- Job: ties together the two long ribs of a small carrier's welded steel frame, and is the wall that the battery stops against.
- Datum: the battery's front face, on the centreline, at the top of the floor plate.
- The ribs' inner faces are 104 mm to each side; they are 6 mm thick and 52 mm high.
- The floor plate is 8 mm thick. It has a notch on the centreline, 30.5 mm wide, which can locate the part.
- The battery is 200 mm wide and weighs 13 kg. Take 650 N against the part in a collision.
- In front, a motor's flat side comes within 7.7 mm of the battery's face when its belt is tightened.
- Indoors, dry. 120 a year.

Only 7.7 mm lies between battery and motor, so this is a flat plate on edge: 6 mm of S235, which leaves 1.7 mm free. It's laser-cut and needs no bend.

It is 208 mm long, to fill the space between the ribs, and 52 high like them, so that it can be welded along both ends and the floor. Even without the floor's help, 650 N in the middle gives 650 x 208 / 4 = 34 N m. The section's modulus is 52 x 6² / 6 = 312 mm³, so the stress is about 108 MPa, under half the steel's yield.

A tab 30 mm wide and 7 deep drops into the floor plate's notch. It sets the rib on the centreline for welding and ends 1 mm short of the plate's underside.

CAD program (CadQuery, mm):

```python
"""Cross rib. Ties the ribs together; the battery stops against it.

Drawn lying down: x runs across from the centreline, y up from the ground and z to the rear.
The brief's datum is at (0, 46, 6): the floor plate's top is at y = 46, and the battery stops against the face at z = 6.
"""

import cadquery as cq

FLOOR_Z = 38
FLOOR_T = 8
FLOOR = FLOOR_Z + FLOOR_T
WEB_T, RIB_Y, FRAME_TOP = 6, 104, 98
TAB_L = 30
TAB_DEEP = 7

result = (
    cq.Workplane("XY", origin=(0, FLOOR, 0))
    .moveTo(-RIB_Y, 0)
    .lineTo(-TAB_L / 2, 0)
    .lineTo(-TAB_L / 2, -TAB_DEEP)
    .lineTo(TAB_L / 2, -TAB_DEEP)
    .lineTo(TAB_L / 2, 0)
    .lineTo(RIB_Y, 0)
    .lineTo(RIB_Y, FRAME_TOP - FLOOR)
    .lineTo(-RIB_Y, FRAME_TOP - FLOOR)
    .close()
    .extrude(WEB_T)
)
```
